You have the backbone of a hand tool that staples tape round plants. Measure x forward from the main pin, z up from the frame's underside. The 3 mm main pin sits at z 20 and carries a jaw 14.2 mm wide between the frame's sides. Lever legs pass outside, 19.2 mm apart. A magazine 8 mm wide swings down between the sides; from x 137 on it carries a guide 16 mm wide that comes down round the blade and its backing to z 11. Two studs with 4 mm tails point outward at x 78.5, z 7. Floor rivets: 4 mm at x 0; 3 mm at x 116, 125.2 and 132.7. The last two hold a driver and blade clip 10.8 mm wide. The nose bracket takes two M2 screws in the far side at x 112 and 129, z 8. Back up the blade, front face at x 144.5, to z 13.5. A storage hook, 4.3 to 5.3 mm off centre on the far side, needs a ledge at z 13.8, x 54 to 58. Worst squeeze: 440 N down at x 141, 460 N up per stud. Outdoors; 100,000 a year.

Everything mounts on a floor or two sides, so this is a bent channel: 1.2 mm C45 from a progressive die, 17 mm wide outside. That leaves 14.6 mm inside for the 14.2 mm jaw.

At the studs the frame bends under 440 N × 63 mm = 27,700 Nmm. With walls 13 mm high and the stud holes taken out, the top edge sees about 350 MPa. Mild steel would yield, so I harden and temper it, then plate it with nickel and bake it. The walls rise to 26 mm only round the main pin and drop to 6 mm at the tail.

The floor under the driver needs walls too. If they ended at x 134.5, short of the magazine's guide, the bare floor would carry the driver: 440 N × 6.5 mm = 2,860 Nmm on 10.8 × 1.2 mm makes about 1,100 MPa, and the thin feet of driver and clip would take little of that. So the channel runs on at its full width to x 142, with walls 6 mm high that stay under the guide. That brings this section down to about 140 MPa, well below the one at the studs.

The floor runs on past the walls and turns up as a 10.8 mm wide tongue behind which the blade sits. The ledge for the hook is a tab bent inward from the far wall, with a relief cut round its root. The M2 holes are tapped straight into the wall, three threads deep, before hardening.

CAD program (FreeCAD, mm):

```python
"""Frame."""

import math

import FreeCAD as App
import Part
from FreeCAD import Vector

MAIN, STUD = (0, 20), (78.5, 7)
PIN_HOLE = 3.2
SCREW = 2
FRAME_T, FRAME_R, FRAME_HALF, FRAME_H, FRAME_TAIL, FRAME_END = 1.2, 1.8, 8.5, 13, -15, 142
STEP_X, STEP_H = 134.5, 6  # from here forward the walls are lower, to stay under the magazine's guide
CHEEK, CHEEK_BEAD, BEAD = (-6, 31.5, 26), (25.5, 15.3), (6.6, 2.2, 0.4)  # the bead's top: length, width, height
CATCH, CATCH_UNDER = (54, 58), 13.8  # tab on the far wall for the storage latch; ahead of the hook's pivot, at x 53 when shut, so that the load draws the hook in
STUD_TAIL = 4
REAR_RIVET = (0, 4, 5.5)
SPRING_RIVET = (116, 3, 4.5)
FRONT_RIVETS = [(125.2, 0), (132.7, 0)]
RIVET_D = 3
RIVET_PLAY = 0.1
FOOT_HALF = 5.4
BLADE_X = 144.1
BLADE_T = 0.4
SEAT_H = 13.5
STOPPER_SCREWS = [(112, 8), (129, 8)]
MAG_HALF = 4

(back, front, top), nose, knee = CHEEK, BLADE_X + BLADE_T + FRAME_T, CATCH_UNDER - FRAME_R
bend = FRAME_R + FRAME_T  # outside radius of the bent sheet
length = FRAME_END - FRAME_TAIL
Y = Vector(0, 1, 0)
Z = Vector(0, 0, 1)


def trough(half, radius, z):
    """Block along the frame, with its two long bottom edges rounded."""
    block = Part.makeBox(length, 2 * half, top, Vector(FRAME_TAIL, -half, z))
    edges = [e for e in block.Edges if e.BoundBox.XLength > 1 and e.CenterOfMass.z < z + 0.01]
    return block.makeFillet(radius, edges)


def rounded_face(corners):
    """Face with square corners, each given as x, y, z and radius."""
    points = [Vector(x, y, z) for x, y, z, _ in corners]
    turns = []
    for i, corner in enumerate(corners):
        p, r = points[i], corner[3]
        u = (points[i - 1] - p).normalize()
        v = (points[(i + 1) % len(points)] - p).normalize()
        turns.append((p + u * r, p + (u + v) * (r * (1 - math.sqrt(0.5))), p + v * r))
    edges = []
    for i, (start, middle, end) in enumerate(turns):
        if corners[i][3] > 0:
            edges.append(Part.Arc(start, middle, end).toShape())
        edges.append(Part.LineSegment(end, turns[(i + 1) % len(turns)][0]).toShape())
    return Part.Face(Part.Wire(edges))


# Bent channel, trimmed to its side view
inside = trough(FRAME_HALF - FRAME_T, FRAME_R, FRAME_T)
side = -2 * FRAME_HALF
side_view = rounded_face([
    (FRAME_TAIL, side, 0, 0),
    (FRAME_END, side, 0, 0),
    (FRAME_END, side, STEP_H, 1),
    (STEP_X, side, STEP_H, 2),
    (STEP_X, side, FRAME_H, 1),
    (front, side, FRAME_H, 2),
    (front, side, top, 3),
    (back, side, top, 3),
    (back, side, 6, 2),
    (FRAME_TAIL, side, 6, 1.5),
]).extrude(Y * (4 * FRAME_HALF))
frame = trough(FRAME_HALF, bend, 0).cut(inside).common(side_view)

# Foot, bent up at the nose
foot = rounded_face([
    (FRAME_END, -FOOT_HALF, 0, 0),
    (nose, -FOOT_HALF, 0, bend),
    (nose, -FOOT_HALF, SEAT_H, 0),
    (nose - FRAME_T, -FOOT_HALF, SEAT_H, 0),
    (nose - FRAME_T, -FOOT_HALF, FRAME_T, FRAME_R),
    (FRAME_END, -FOOT_HALF, FRAME_T, 0),
]).extrude(Y * (2 * FOOT_HALF))
frame = frame.fuse(foot).removeSplitter()

# Catch, bent inward from a notch in the far wall
notch_bottom = knee - 0.8
notch = rounded_face([
    (CATCH[0] - 1.5, 0, notch_bottom, 0.6),
    (CATCH[1] + 1.5, 0, notch_bottom, 0.6),
    (CATCH[1] + 1.5, 0, top, 0.6),
    (CATCH[0] - 1.5, 0, top, 0.6),
]).extrude(Y * FRAME_HALF)
catch = rounded_face([
    (CATCH[0], FRAME_HALF, knee - 1, 0),
    (CATCH[0], FRAME_HALF, CATCH_UNDER + FRAME_T, bend),
    (CATCH[0], MAG_HALF + 0.3, CATCH_UNDER + FRAME_T, 0),
    (CATCH[0], MAG_HALF + 0.3, CATCH_UNDER, 0),
    (CATCH[0], FRAME_HALF - FRAME_T, CATCH_UNDER, FRAME_R),
    (CATCH[0], FRAME_HALF - FRAME_T, knee - 1, 0),
]).extrude(Vector(CATCH[1] - CATCH[0], 0, 0))
frame = frame.cut(notch).fuse(catch).removeSplitter()

# Embossed beads on the cheeks, with walls at 45 degrees
bead_length, bead_width, bead_height = BEAD
bead_x, bead_z = CHEEK_BEAD
straight = bead_length - bead_width
r_top = bead_width / 2
r_base = r_top + bead_height
y_base, y_top = -FRAME_HALF, -FRAME_HALF - bead_height


def bead_section(left_base, left_top, z):
    """Cross-section of the bead, from the given left side to its right side."""
    return Part.Face(Part.makePolygon([
        Vector(bead_x + left_base, y_base, z),
        Vector(bead_x + r_base, y_base, z),
        Vector(bead_x + r_top, y_top, z),
        Vector(bead_x + left_top, y_top, z),
        Vector(bead_x + left_base, y_base, z),
    ]))


z_low, z_high = bead_z - straight / 2, bead_z + straight / 2
middle = bead_section(-r_base, -r_top, z_low).extrude(Z * straight)
upper_end = bead_section(0, 0, z_high).revolve(Vector(bead_x, 0, z_high), Vector(0, -1, 0), 180)
lower_end = bead_section(0, 0, z_low).revolve(Vector(bead_x, 0, z_low), Y, 180)
bead = middle.multiFuse([upper_end, lower_end]).removeSplitter()
hollow = bead.translated(Vector(0, FRAME_T, 0))
bead_axis = Vector(bead_x, 0, 0)  # half a turn about the upright here carries a bead to the far wall
frame = frame.fuse(bead).fuse(bead.rotated(bead_axis, Z, 180))
frame = frame.cut(hollow).cut(hollow.rotated(bead_axis, Z, 180))

# Holes in the walls
for x, z in STOPPER_SCREWS:
    frame = frame.cut(Part.makeCylinder(SCREW / 2, FRAME_HALF, Vector(x, 0, z), Y))
for (x, z), d in [(MAIN, PIN_HOLE), (STUD, STUD_TAIL + RIVET_PLAY)]:
    frame = frame.cut(Part.makeCylinder(d / 2, 4 * FRAME_HALF, Vector(x, -2 * FRAME_HALF, z), Y))

# Rivet holes in the floor
for x, d in [
    (REAR_RIVET[0], REAR_RIVET[1]),
    (SPRING_RIVET[0], SPRING_RIVET[1]),
    *[(x, RIVET_D) for x, _ in FRONT_RIVETS],
]:
    frame = frame.cut(Part.makeCylinder((d + RIVET_PLAY) / 2, 2 * top, Vector(x, 0, -top)))

result = frame.removeSplitter()
Part.show(result)
```
